Two small motors lie across a robot's forearm, each driving a wrist axis by belt. This part mounts one motor over a window in the casting.

Datum: motor axis; x along the belt, y across it.

- Casting: flat face with a window 44 mm high in y. M4 threads at (0, ±28).
- Motor, behind the face: 40 mm square, 0.55 kg, pilot 30 mm. Two M4 clearance holes on a 46 mm circle, at 45° and 225°. Its shaft points outward.
- Belt tension is set by moving the motor at least 1.5 mm each way along x.
- The belt pulls with up to 34 N beyond its tension.
- The cover's gasket leaves 74 mm free in y.
- The same part must suit both motors.

1,600 a year.

The motor has to slide along the belt while its fixing threads stay still, so the plate bridges the window and carries the slots. It measures 42 × 68 mm: just wider than the motor, and long enough to reach the threads at ±28 mm. It stays 3 mm inside the gasket on each side.

The two slots have 4 mm between their end centres, which gives 2 mm of travel each way. A 30.3 mm hole takes the motor's pilot.

The motor's screws come from behind, and their threads are in the plate, which saves loose nuts. At 5 mm thick, it gives M4 seven turns. S235 sheet suits this: it is laser cut, tapped and zinc plated, with no tool to pay for. The outline and slots are symmetrical, so one plate serves both motors.

CAD program (build123d, mm):

```python
"""Wrist motor plate."""

import math
from typing import NamedTuple
from build123d import *

PITCH = {3: 0.5, 4: 0.7, 5: 0.8, 6: 1, 8: 1.25, 10: 1, 12: 1.75, 16: 1.5, 20: 1.5, 22: 1, 25: 1}
CLEAR = {3: 3.4, 4: 4.5, 5: 5.5, 6: 6.6, 8: 9}
COUNTERBORE = {3: 6, 4: 8, 5: 10, 6: 11, 8: 14}
NEAR, FAR, UP, DOWN, BACK, FRONT = (Vector(v) for v in ((0, -1, 0), (0, 1, 0), (0, 0, 1), (0, 0, -1), (1, 0, 0), (-1, 0, 0)))


class Motor(NamedTuple):
    """A servo motor: flange face at z = 0, shaft along +z."""
    square: float
    flange: float
    stator: float
    rotor: float
    brake: tuple
    encoder: tuple
    pilot: tuple
    pcd: float
    screw: int
    shaft: tuple


MOTOR_50 = Motor(40, 5, 40, 18, (36, 18), (34, 12), (30, 2), 46, 4, (8, 16))
MOTOR_SHEET = 5
WRIST_PLATE = (42, 68)
WRIST_SLOT_Z = 28


def frame(at, way, along=None):
    """A place whose z points along way."""
    return Plane(at, along or (FAR if abs(Vector(way).X) > 0.9 else BACK), way).location


def polar(r, degrees):
    return r * math.cos(math.radians(degrees)), r * math.sin(math.radians(degrees))


def spot(place, *xyz):
    return (place * Pos(*xyz)).position


def ring(place, pcd, count, z=0):
    """A bolt circle that starts half a pitch from x."""
    return [spot(place, *polar(pcd / 2, (k + 0.5) * 360 / count), z) for k in range(count)]


def spun(profile, place=Location()):
    """A solid of revolution from (r, z) corners."""
    return Solid.revolve(Face(Wire.make_polygon([(*polar(r, 37), z) for r, z in profile])), 360, Axis.Z).moved(place)


class Holes(NamedTuple):
    """Drilled, "tapped", "reamed" or "jig reamed" holes; sunk is the depth of a counterbore for a screw's head, point the drill's angle."""
    points: list
    way: Vector
    d: float
    depth: float
    kind: str = "drilled"
    through: bool = False
    sunk: float = 0
    point: float = 140

    @property
    def drill(self):
        return round(self.d - {"drilled": 0, "tapped": PITCH.get(self.d), "reamed": 0.2, "jig reamed": 0.2}[self.kind], 2)

    @property
    def drilled(self):
        return self.depth + (0.5 if self.through else {"drilled": 0, "tapped": 3 * PITCH.get(self.d, 0), "reamed": 1, "jig reamed": 0}[self.kind])

    @property
    def head(self):
        return COUNTERBORE[next(m for m in CLEAR if CLEAR[m] == self.d)]

    def solids(self):
        r, core, tip = self.d / 2, self.drill / 2, self.drilled + self.drill / 2 * math.tan(math.radians(90 - self.point / 2))
        mouth = [(self.head / 2, 0), (self.head / 2, -self.sunk), (r, -self.sunk)] if self.sunk else [(r, 0)]
        foot = [(r, -self.drilled), (0, -self.drilled)] if self.through else [(r, -self.depth), (core, -self.depth), (core, -self.drilled), (0, -tip)]
        return [spun(list(dict.fromkeys([(0, 0), *mouth, *foot])), frame(p, self.way)) for p in self.points]


def machine(features):
    for feature in features:
        add(feature.solids(), mode=Mode.SUBTRACT)


def tapped(spots, m, sheet):
    return Holes([(*tuple(s)[:2], sheet) for s in spots], UP, m, sheet, "tapped", True)


def motor_screws(motor, place=Location()):
    return ring(place, motor.pcd, 4)[::1 if motor.square > 40 else 2]


WRIST_MOTOR_PLATE_CUTS = [tapped(motor_screws(MOTOR_50), 4, MOTOR_SHEET)]

with BuildPart() as plate:
    with BuildSketch():
        RectangleRounded(*WRIST_PLATE, 10)
        Circle(MOTOR_50.pilot[0] / 2 + 0.15, mode=Mode.SUBTRACT)
        with GridLocations(0, 2 * WRIST_SLOT_Z, 1, 2):
            SlotCenterToCenter(4, CLEAR[4], mode=Mode.SUBTRACT)
    extrude(amount=MOTOR_SHEET)
    machine(WRIST_MOTOR_PLATE_CUTS)

result = plate.part
```
